Two of these discs work side by side in a robot reducer. Each rolls around inside a ring of pins and turns the output one pin pitch per crank turn. Positions are from the disc's own centre.

- Ring: 40 hard pins of 4 mm on a 104 mm circle. Play at the working flanks: 0.002 mm.
- Two cranks at y = ±27.5 mm swing the disc by 0.9 mm. Caged rollers, 3 × 8 mm on a 23.5 mm circle, run directly on the disc.
- Two posts of the output pass through, centred on the x axis: radii 20 to 42, 80 degrees wide, 5 mm corners.
- A pinion shaft passes through on the main axis, within a 22 mm bore.
- Both discs share 18.4 mm of width between guide faces.
- Torque: 83.5 N m rated, 417 N m in an emergency stop; cranks at 600 rpm.
- Grease must pass through.
- 100,000 a year.

With 40 pins and one pitch of creep per turn, the disc needs 39 lobes. Their outline is the pins' path moved inward by a pin radius, eased at the tips.

Rollers and pins run straight on the disc, so it is 100Cr6 hardened through to 60 HRC. It is forged, milled with stock and hardened. The crank bores are ground to 26.5 mm, and the lobes last, located from those bores, because errors between the two would show as backlash. Each lobe root is undercut by 0.4 mm for the grinding wheel to run out.

At 9 mm wide, two discs with 0.1 mm between them leave 0.15 mm at each guide face. 

The windows clear the posts by the 0.9 mm orbit plus 0.4 mm. The 24 mm centre hole never swings inside the 22 mm bore. It leaves only 2.25 mm to each crank bore, the thinnest web. Four 5.5 mm holes pass grease.

The part in build123d (millimetres):

```python
"""Cycloid disc."""

import math
from build123d import *

PINS = 40
LOBES = PINS - 1
PIN_CIRCLE = 104
PIN_D = 4
THROW = 0.9  # of each eccentric
CRANK_R = 27.5  # from the main axis to each crank
PATH_RELIEF, OFFSET_RELIEF = 0.1, 0.072  # together 0.03 of room at the tips, and only the pins' play on the working flanks
LOBE_W, LOBE_EDGE = 8, 0.5  # the working flank, and a chamfer at each side that leads the pins in
FLANK_FOOT, FOOT_L = 0.11, 0.6  # below this part of a pitch each flank runs on straight, so that it eases off the loaded pins before it ends
ROOT_RELIEF = 0.4  # each root is undercut, where the grinding wheel runs out and no pin bears
DISC_W = LOBE_W + 2 * LOBE_EDGE  # the crank bores are wider than their rollers
DISC_BORE = 24
DISC_HOLE_D, DISC_HOLE_R, DISC_HOLE_ANGLE = 5.5, 41, 58  # grease passages, which also clamp the blank
WINDOW_ROOM = THROW + 0.4  # round each post
ROLLER_D = 3
ROLLER_CIRCLE = 23.5
SMALL_EDGE = 0.3
FLANGE_D = 145
POST_INNER = 20
POST_OUTER = 42
POST_ANGLE = 40
POST_CORNER = 5
CRANK_BORE = ROLLER_CIRCLE + ROLLER_D  # in the discs
BASE = (Align.CENTER, Align.CENTER, Align.MIN)
UP = (0, 0, 1)


def polar(radius, degrees):
    return radius * math.cos(math.radians(degrees)), radius * math.sin(math.radians(degrees))


def four_ways(radius, degrees):
    """A place and its mirror images in both axes."""
    return [polar(radius, a) for a in (degrees, 180 - degrees, 180 + degrees, -degrees)]


CRANK_PLACES = [(0, -CRANK_R), (0, CRANK_R)]
DISC_HOLE_PLACES = four_ways(DISC_HOLE_R, DISC_HOLE_ANGLE)


def all_round(edges, count):
    """The face inside an outline that repeats count times about the axis."""
    with BuildSketch() as outline:
        make_face([edge.rotate(Axis.Z, 360 * k / count) for k in range(count) for edge in edges])
    return outline.sketch


def lobe_point(turn, inset=0):
    """The disc's outline: the path of a pin's centre, offset inward by the pin's radius and by inset. A root lies on +x; turn 1 is the next root."""
    t, radius = 2 * math.pi * turn / LOBES, PIN_CIRCLE / 2 - PATH_RELIEF
    centre = Vector(radius * math.cos(t) - THROW * math.cos(PINS * t), radius * math.sin(t) - THROW * math.sin(PINS * t))
    normal = Vector(radius * math.cos(t) - PINS * THROW * math.cos(PINS * t), radius * math.sin(t) - PINS * THROW * math.sin(PINS * t))
    return centre - normal.normalized() * (PIN_D / 2 - OFFSET_RELIEF + inset)


def root_points(inset=0):
    """Start, middle and end of the undercut root on +x."""
    foot = lobe_point(FLANK_FOOT, inset)
    inward = lobe_point(FLANK_FOOT, inset + 1) - foot
    end = foot + inward.rotate(Axis.Z, 90) * FOOT_L
    return Vector(end.X, -end.Y), lobe_point(0, inset + ROOT_RELIEF), end


def lobes(inset):
    """All lobes in plan, inset from their flanks."""
    start, middle, end = root_points(inset)
    with BuildLine() as lobe:
        ThreePointArc(start, middle, end)
        cycloid = Spline(*[lobe_point(FLANK_FOOT + (1 - 2 * FLANK_FOOT) * k / 20, inset) for k in range(21)])
        Line(end, cycloid @ 0)
        Line(cycloid @ 1, start.rotate(Axis.Z, 360 / LOBES))
    return all_round(lobe.edges(), LOBES)


def posts(room=0):
    """Both carrier posts in plan, or with room round them, the discs' windows."""
    with BuildSketch() as plan:
        Circle(POST_OUTER + room)
        Circle(POST_INNER - room, mode=Mode.SUBTRACT)
        apex = room / math.cos(math.radians(POST_ANGLE))
        x, y = polar(FLANGE_D, POST_ANGLE)
        Polygon((0, apex), (x, y + apex), (-x, y + apex), align=None, mode=Mode.SUBTRACT)
        Polygon((0, -apex), (-x, -y - apex), (x, -y - apex), align=None, mode=Mode.SUBTRACT)
        fillet([v for v in plan.vertices() if abs(v.Y) > 1], POST_CORNER + room)
    return plan.sketch


face, flanks, windows = lobes(LOBE_EDGE), lobes(0), posts(WINDOW_ROOM)
levels = ((0, face), (LOBE_EDGE, flanks), (DISC_W - LOBE_EDGE, flanks), (DISC_W, face))
with BuildPart() as disc:
    loft([Pos(0, 0, z) * plan for z, plan in levels], ruled=True)
    extrude(windows, DISC_W, UP, mode=Mode.SUBTRACT)
    Cylinder(DISC_BORE / 2, DISC_W, align=BASE, mode=Mode.SUBTRACT)
    with Locations(*DISC_HOLE_PLACES):
        Hole(DISC_HOLE_D / 2)
    with Locations(*CRANK_PLACES):
        Hole(CRANK_BORE / 2)  # the rollers' outer raceways
    chamfer([e for e in disc.edges().filter_by(GeomType.CIRCLE) if abs(e.radius - CRANK_BORE / 2) < 0.01], SMALL_EDGE)

result = disc.part
```
